The motor on top of the engraver's vertical slide needs a cover against chips, spray and fingers. Take the slide's front top edge as datum. A mounting plate sits on the slide, 94 wide and 10 thick, its front 1.5 behind the datum. In each side edge it has two M3 threads, 5 up and 25 and 60 back.

The motor is 56.4 square, its axis 43 back, and its top is 116 up. A separate sheet closes the rear, with its outer face 85 back. A shelf on that sheet, its top 116.5 up, sticks out behind. At the top of its travel the cover may reach 145 above the datum. It moves with the slide at 50 mm/s, and it must be earthed through the mounting plate. We make 100 a year, and it comes off for service.

Front, two sides and a top are wanted, with the rear and bottom open. One steel blank gives all four: laser cut, then three flanges folded on the brake. A moulded or drawn cover would need a tool that 100 a year can't repay.

With 1.5 mm sheet the hood is 97.3 wide outside and 94.3 ± 0.2 inside, and the mounting plate locates it. The plate is 94 wide, and a brake holds such a width only to about 0.2, so with 94 inside some hoods would jam. At 94.3 even the tightest has 0.1 to spare; the hood slips over the plate, and its screws draw the sides against it. It is 120 high, which leaves 2.5 mm over the motor and 2 over the shelf, and 85 deep, flush with the rear sheet. The inside bend radius is one thickness, and the top flange stops 0.3 short of each side so that the folds don't collide.

Four M3 screws enter from the sides near the lower edge. The hood is tumbled to take off sharp edges, then powder coated, except inside where it sits on the plate. Bare metal there gives both the fit and the earth.

The part in CadQuery (millimetres):

```python
"""Z hood. The origin is the middle of the slide's front top edge; x runs to the right, y up and z forward, so that back is -z."""

import math
import cadquery as cq

CLEARANCE = {3: 3.4, 4: 4.5, 5: 5.5, 6: 6.6, 8: 9}
PROFILE_T = 22
SEAT_DEPTH = 1
BLOCK_H = 28
GUIDE_H = BLOCK_H - 2 * SEAT_DEPTH  # between the faces of the two pieces that a guide joins
DRIVE_PLATE_T = 10
SHEET = 1.5
HOOD_W = 97.3  # 94.3 inside, to slip over the mounting plate, which is 94 wide
BRIDGE_Y = 415
CARRIAGE_T = 12
BLOCK_PLATE_T = 15
CARRIAGE_Y = BRIDGE_Y - GUIDE_H
BLOCK_PLATE_Y = CARRIAGE_Y - CARRIAGE_T
SLIDE_BACK = BLOCK_PLATE_Y - BLOCK_PLATE_T - GUIDE_H
SLIDE_FRONT = SLIDE_BACK - PROFILE_T
Z_HOOD_D, Z_HOOD_H, Z_HOOD_SCREWS_Y = 85, 120, (339, 374)

HOOD_INSIDE = HOOD_W / 2 - SHEET
CORNER_GAP = 0.3


def channel(width, height, t, length):
    """A U section under z = 0, its legs hanging down, along y."""
    outside = (
        cq.Workplane("XY")
        .box(width, length, height, centered=(True, False, False))
        .translate((0, 0, -height))
        .edges("|Y and >Z")
        .fillet(2 * t)
    )
    inside = (
        cq.Workplane("XY")
        .box(width - 2 * t, length, height, centered=(True, False, False))
        .translate((0, 0, -height - t))
        .edges("|Y and >Z")
        .fillet(t)
    )
    return outside.cut(inside)


length = Z_HOOD_H
height = Z_HOOD_D

bend = 2 * SHEET
start = length - bend
diagonal = math.sqrt(0.5)

# An L section under z = 0, with a leg hanging down at y = length
angle = (
    cq.Workplane("YZ")
    .moveTo(start, 0)
    .threePointArc((start + bend * diagonal, -bend + bend * diagonal), (length, -bend))
    .lineTo(length, -height)
    .lineTo(length - SHEET, -height)
    .lineTo(length - SHEET, -bend)
    .threePointArc((start + SHEET * diagonal, -bend + SHEET * diagonal), (start, -SHEET))
    .close()
    .extrude(HOOD_W / 2 - bend, both=True)
)

corner = (
    cq.Workplane("XY")
    .box(HOOD_W, bend, bend, centered=(True, False, False))
    .translate((0, start, -bend))
)

front = (
    cq.Workplane("XY")
    .box(2 * (HOOD_INSIDE - CORNER_GAP), SHEET, height - bend, centered=(True, False, False))
    .translate((0, length - SHEET, -height))
)

holes = (
    cq.Workplane("YZ")
    .pushPoints([(DRIVE_PLATE_T / 2, -(y - SLIDE_FRONT)) for y in Z_HOOD_SCREWS_Y])
    .circle(CLEARANCE[3] / 2)
    .extrude(HOOD_W / 2 + 1, both=True)
)

result = (
    channel(HOOD_W, height, SHEET, length)
    .cut(corner)
    .union(angle)
    .union(front)
    .cut(holes)
)
```
